Background: a track's drive wheel runs in its own bearings, so that belt pull stays off the gearmotor's shaft. This piece holds the bearing on the motor's side.

What it must do:
- Seat a 6804 bearing, 32 mm outside and 7 mm wide, whose outer ring slides in on assembly.
- Sit on a 3 mm chassis plate with a 32.3 mm hole. The gearmotor is on the plate's other side. Its 31.95 mm boss comes through and ends 2 mm beyond the plate; the bearing rests against it.
- Keep bearing and motor shaft in line.
- Use the motor's four M4 threads on a 44 mm circle; the plate has 4.5 mm holes there.
- Stay within 10 mm of the plate. Beyond that the wheel turns, though it is hollow inside 90 mm across.
- Carry 240 N radially, in wet surroundings. 80 are needed a year.

Bearing and motor boss have almost the same diameter, and that settles the shape: one straight bore of 32.02 mm takes both. The boss centres the ring, the ring centres the bearing, and no step has to be cut concentric.

The ring is 9 mm thick. The boss fills 2 mm and the bearing the other 7, so the bearing ends flush and 1 mm remains to the wheel. Screw heads stand in the wheel's hollow.

Outside it measures 54 mm, which leaves 2.75 mm round the 4.5 mm screw holes. The motor's own screws pass through ring and plate, so the ring needs no fixings of its own.

At 240 N the seat sees 240 / (32 x 7) = 1.1 MPa, so 6061-T6 is ample. It is turned from bar, faced in soft jaws and drilled in a jig, then anodised with the seat masked.

The part in CadQuery (millimetres):

```python
"""Motor ring."""

import cadquery as cq

LEAD = 0.3
CLEAR = {3: 3.4, 4: 4.5, 5: 5.5, 6: 6.6, 8: 9}
BIG_OD = 32
BIG_SEAT = BIG_OD + 0.02
HOUSING_D = 54
HOUSING_T = 9
HOUSING_PCD = 44


def make_motor_ring():
    return (
        cq.Workplane("XY")
        .circle(HOUSING_D / 2)
        .circle(BIG_SEAT / 2)
        .extrude(HOUSING_T)
        .edges("%CIRCLE")
        .chamfer(LEAD)
        .faces(">Z")
        .workplane(origin=(0, 0, HOUSING_T))
        .polarArray(HOUSING_PCD / 2, 45, 360, 4)
        .hole(CLEAR[4])
    )


result = make_motor_ring()
```
